This is the head of a petrol pump: a pumping chamber below, inlet and outlet rooms above, and a valve between the chamber and each room. Heights are from its lower joint face.
- Below: a rubber rim on a flange 83 mm across, six M5 screws on a 74 mm circle, two in line with the rib. A moving plate 44 mm across rises to 4.2 mm, its rim to 6.4 mm.
- Above: a 64 mm cap over a rubber sheet, with four M5 screws on a 54 mm circle, at 52, 134, 232 and 322 degrees from the cap's 3 mm dividing rib.
- Two valves: seats 23.8 mm across and 1 mm thick, discs 13.5 mm across, stems reaching 5.7 mm beyond the disc's side of the seat. Each has a ring gasket, 22 mm across and 1 mm thick, to be squeezed by 0.2 mm.
- Two opposite hose fittings, thread R 1/8, square to the rib.
- Petrol at 36 kPa, 110 °C.
- 20,000 a year.

Two rooms, a chamber and two bosses in one tight piece, 20,000 times a year, call for die casting in aluminium A380. The die's halves core the rooms from above and the chamber from below; side slides shape the outside.

The valves sit side by side in 24 mm pockets, 13 mm either side of the centre, which leaves a 2 mm web. The inlet valve's stem hangs into the chamber. With the ceiling 9.75 mm above the joint face, it clears the raised plate by 0.65 mm.

Each seat lies on a shoulder. A recess 0.8 mm deep behind it squeezes the 1 mm gasket by the 0.2 mm asked. Four lugs, staked from the casting, hold each seat without screws.

A wall 3 mm wide at the top meets the cap's rib. The cap's screws go into columns along the drum, cored from below to save metal. Bosses 21 mm across carry the port threads. Both joint faces are milled.

The part in FreeCAD (millimetres):

```python
"""Valve body. Its lower joint face is at z = SHEET_GAP, so heights here are 1.25 more than those from that face."""

import FreeCAD as App
import Part
from FreeCAD import Vector
from math import cos, hypot, radians, sin, tan

STOCK = 0.5  # on cast faces that are machined
CORE_DRAFT = 2.6
BOSS_DRAFT = 3
SHEET_GAP = 1.25
SCREW_D = 5
CLEAR_D = 5.5
TAP_DRILL = 4.2
FLANGE_R, FLANGE_PCD, FLANGE_SEAT = 41.5, 74, 5.2
CAP_R = 32
CAP_PCD = 54
CAP_TURN = 52
CAP_KEY = 8  # one far screw is out of step, so the cap fits only with its divider on the body's
CAP_ANGLES = [CAP_TURN + a for a in (0, 90 - CAP_KEY, 180, 270)]
THREAD_DEPTH, DRILL_DEPTH = 9.4, 10.7
FLANGE_SCREWS = [(FLANGE_PCD / 2 * cos(radians(a)), FLANGE_PCD / 2 * sin(radians(a))) for a in range(0, 360, 60)]
CAP_SCREWS = [(CAP_PCD / 2 * cos(radians(a)), CAP_PCD / 2 * sin(radians(a))) for a in CAP_ANGLES]
DRUM_R, TOP_Z = 29.2, 30.25
CEILING_Z, DECK_Z = 11, 15
DRUM = [(0, SHEET_GAP - STOCK), (FLANGE_R, SHEET_GAP - STOCK), (FLANGE_R, 4, 0.8), (30.2, 4.8, 1), (30.2, 17, 1), (DRUM_R, 18.5, 1), (DRUM_R, 28, 0.6),
        (CAP_R, 28.4, 0.5), (CAP_R, TOP_Z + STOCK), (0, TOP_Z + STOCK)]
PUMP_ROOM = [(0, SHEET_GAP - STOCK), (30, SHEET_GAP - STOCK), (27.7, 3.2, 2), (27.2, CEILING_Z, 1.2), (0, CEILING_Z)]
CHAMBER_R, DIVIDER_W, LAND_R = 26.9, 3, 6.2  # LAND_R: the joint face round each cap screw
COLUMN_CORE_AT, COLUMN_CORE = 23.7, (4.4, 7)  # lightens each column from below
COLUMN_R, COLUMN_BLEND, SCREW_SEAT_D = 4.8, 2.5, 8.8
PORT_Y, PORT_Z, BOSS_R, BOSS_NECK, BOSS_RIB = 33, 19.5, 10.5, 11.5, 2.2
PORT_D = 9.728
PORT_DEPTH = 10
VALVE_Y = 13
VALVE_D = 24
SEAT_T = 1
GASKET_D = 22
GASKET_GAP = 0.8
THROAT_D = 16
STAKES, STAKE_ARC, STAKE_IN, STAKE_H = 4, 20, 0.8, 0.8  # lugs over each seat, clear of the web between the pockets
VALVE_Z = CEILING_Z + STAKE_H
SHOULDER_Z = VALVE_Z + SEAT_T
POCKET_Z = SHOULDER_Z + GASKET_GAP
VALVES = [(0, VALVE_Y), (0, -VALVE_Y)]
ORIGIN, Z_AXIS = Vector(0, 0, 0), Vector(0, 0, 1)


def outline(corners):
    """A polygon in the XZ plane, rounded where a corner has a radius. The first corner is sharp."""
    closed = corners + corners[:1]
    points = [Vector(c[0], 0, c[1]) for c in closed]
    edges = []
    last = points[0]
    for i in range(1, len(closed)):
        p = points[i]
        if len(closed[i]) == 3:
            radius = closed[i][2]
            back = (points[i - 1] - p).normalize()
            ahead = (points[i + 1] - p).normalize()
            half = back.getAngle(ahead) / 2
            start = p + back * (radius / tan(half))
            end = p + ahead * (radius / tan(half))
            middle = p + (back + ahead).normalize() * (radius / sin(half) - radius)
            edges.append(Part.makeLine(last, start))
            edges.append(Part.Arc(start, middle, end).toShape())
            last = end
        else:
            edges.append(Part.makeLine(last, p))
            last = p
    return Part.Face(Part.Wire(edges))


def revolved(corners, arc=360):
    """A half section turned about z."""
    return outline(corners).revolve(ORIGIN, Z_AXIS, arc)


def tapped_hole():
    """A blind M5 hole that goes down from z = 0."""
    r = TAP_DRILL / 2
    return revolved([(0, 0), (SCREW_D / 2, 0), (SCREW_D / 2, -THREAD_DEPTH), (r, -THREAD_DEPTH), (r, -DRILL_DEPTH), (0, -DRILL_DEPTH - 0.36 * r)])


def slot(start, end, width, height):
    """A round-ended pad between two centres, up from the sheet gap."""
    a = Vector(start[0], start[1], SHEET_GAP)
    b = Vector(end[0], end[1], SHEET_GAP)
    along = (b - a).normalize() * (width / 2)
    side = Vector(-along.y, along.x, 0)
    wire = Part.Wire([
        Part.makeLine(a - side, b - side),
        Part.Arc(b - side, b + along, b + side).toShape(),
        Part.makeLine(b + side, a + side),
        Part.Arc(a + side, a - along, a - side).toShape(),
    ])
    return Part.Face(wire).extrude(Vector(0, 0, height))


def twin_rooms(depth):
    """The inlet and outlet sides, cored down from z = 0 between the divider and the screw columns."""
    lean = depth * sin(radians(CORE_DRAFT))
    rooms = Part.makeCone(CHAMBER_R - lean, CHAMBER_R, depth, Vector(0, 0, -depth))
    section = [(-DIVIDER_W / 2, 0), (DIVIDER_W / 2, 0), (DIVIDER_W / 2 + lean, -depth), (-DIVIDER_W / 2 - lean, -depth), (-DIVIDER_W / 2, 0)]
    divider = Part.Face(Part.makePolygon([Vector(-CAP_R, y, z) for y, z in section])).extrude(Vector(2 * CAP_R, 0, 0))
    rooms = rooms.cut(divider)
    land = Part.makeCone(LAND_R + lean, LAND_R, depth, Vector(CAP_PCD / 2, 0, -depth))
    for a in CAP_ANGLES:
        rooms = rooms.cut(land.rotated(ORIGIN, Z_AXIS, a))
    return rooms.makeFillet(1, [e for e in rooms.Edges if abs(e.CenterOfMass.z) > 0.1])


def valve_cores():
    """What the die's halves form: the two chambers from above, the pumping chamber and valve pockets from below."""
    upper = twin_rooms(TOP_Z + STOCK - DECK_Z).translated(Vector(0, 0, TOP_Z + STOCK))

    lower = revolved(PUMP_ROOM)
    d, depth = COLUMN_CORE
    column_pin = revolved([(0, 0), (d / 2, 0), (d / 2 - depth * sin(radians(CORE_DRAFT)), depth, 0.8), (0, depth)])
    for a in CAP_ANGLES:
        lower = lower.fuse(column_pin.translated(Vector(COLUMN_CORE_AT * cos(radians(a)), COLUMN_CORE_AT * sin(radians(a)), CEILING_Z - 1)))
    r, throat, ledge = GASKET_D / 2, THROAT_D / 2, POCKET_Z - 0.3
    pocket = revolved([(0, CEILING_Z), (r + 0.5, CEILING_Z), (r - 0.6, ledge, 0.8), (throat, ledge), (throat - 0.15, DECK_Z), (0, DECK_Z)])
    for x, y in VALVES:
        lower = lower.fuse(pocket.translated(Vector(x, y, 0)))
    return upper, lower


def port_boss():
    """The boss on the +y side with its neck and rib, wider towards the drum."""
    length = PORT_Y + 2 - CHAMBER_R
    spread = length * tan(radians(BOSS_DRAFT))
    boss = Part.makeCone(BOSS_R, BOSS_R + spread, length, Vector(0, PORT_Y, PORT_Z), Vector(0, -1, 0))
    for width, low, high in ((BOSS_NECK, PORT_Z, TOP_Z + STOCK), (BOSS_RIB, 3, PORT_Z)):
        boss = boss.fuse(
            Part.makeWedge(
                -width / 2 - spread, PORT_Y - length, low - spread, low, -width / 2,
                width / 2 + spread, PORT_Y, high + spread, high, width / 2,
            )
        )
    return boss


def valve_outside():
    # blended into the drum along the slides
    columns = Part.makeCylinder(DRUM_R - 0.3, TOP_Z - SHEET_GAP, Vector(0, 0, SHEET_GAP))
    for x, y in CAP_SCREWS:
        columns = columns.fuse(slot((x, y), (1.07 * x, 0.4 * y), 2 * COLUMN_R, TOP_Z - SHEET_GAP))
    columns = columns.removeSplitter()
    corners = []
    for e in columns.Edges:
        c = e.CenterOfMass
        if e.BoundBox.ZLength > 1 and hypot(c.x, c.y) < DRUM_R - 0.29 and abs(c.y) > 1:
            corners.append(e)
    columns = columns.makeFillet(COLUMN_BLEND, corners)
    body = revolved(DRUM).fuse(columns)

    # screw seats
    for x, y in FLANGE_SCREWS:
        end = (x, y / 2) if abs(y) > 1 else (x / 2, 0)
        body = body.fuse(slot((x, y), end, SCREW_SEAT_D, FLANGE_SEAT - SHEET_GAP))

    # port bosses
    boss = port_boss()
    for turn in (0, 180):
        body = body.fuse(boss.rotated(ORIGIN, Z_AXIS, turn))
    return body.removeSplitter()


def valve_machined():
    body = valve_outside()
    for core in valve_cores():
        body = body.cut(core)
    body = body.common(
        Part.makeBox(3 * FLANGE_R, 3 * FLANGE_R, TOP_Z - SHEET_GAP, Vector(-1.5 * FLANGE_R, -1.5 * FLANGE_R, SHEET_GAP))
    )
    for x, y in VALVES:
        body = body.cut(Part.makeCylinder(VALVE_D / 2, SHOULDER_Z, Vector(x, y, 0)))
        body = body.cut(Part.makeCylinder(GASKET_D / 2, POCKET_Z, Vector(x, y, 0)))
    for x, y in FLANGE_SCREWS:
        body = body.cut(Part.makeCylinder(CLEAR_D / 2, FLANGE_SEAT, Vector(x, y, 0)))
    hole = tapped_hole()
    for x, y in CAP_SCREWS:
        body = body.cut(hole.translated(Vector(x, y, TOP_Z)))
    for side in (-1, 1):
        body = body.cut(Part.makeCylinder(PORT_D / 2, PORT_DEPTH, Vector(0, side * PORT_Y, PORT_Z), Vector(0, -side, 0)))
    return body


r = VALVE_D / 2
lug = revolved([(r - STAKE_IN, CEILING_Z), (r + 0.2, CEILING_Z), (r + 0.2, VALVE_Z), (r - STAKE_IN, VALVE_Z)], STAKE_ARC)
dent = revolved([(r + 0.4, CEILING_Z), (r + 1.6, CEILING_Z), (r + 0.4, CEILING_Z + 1)], STAKE_ARC)
body = valve_machined()
for x, y in VALVES:
    for i in range(STAKES):
        turn = 180 / STAKES - STAKE_ARC / 2 + i * 360 / STAKES
        body = body.fuse(lug.rotated(ORIGIN, Z_AXIS, turn).translated(Vector(x, y, 0)))
        body = body.cut(dent.rotated(ORIGIN, Z_AXIS, turn).translated(Vector(x, y, 0)))

result = body.removeSplitter()
Part.show(result)
```
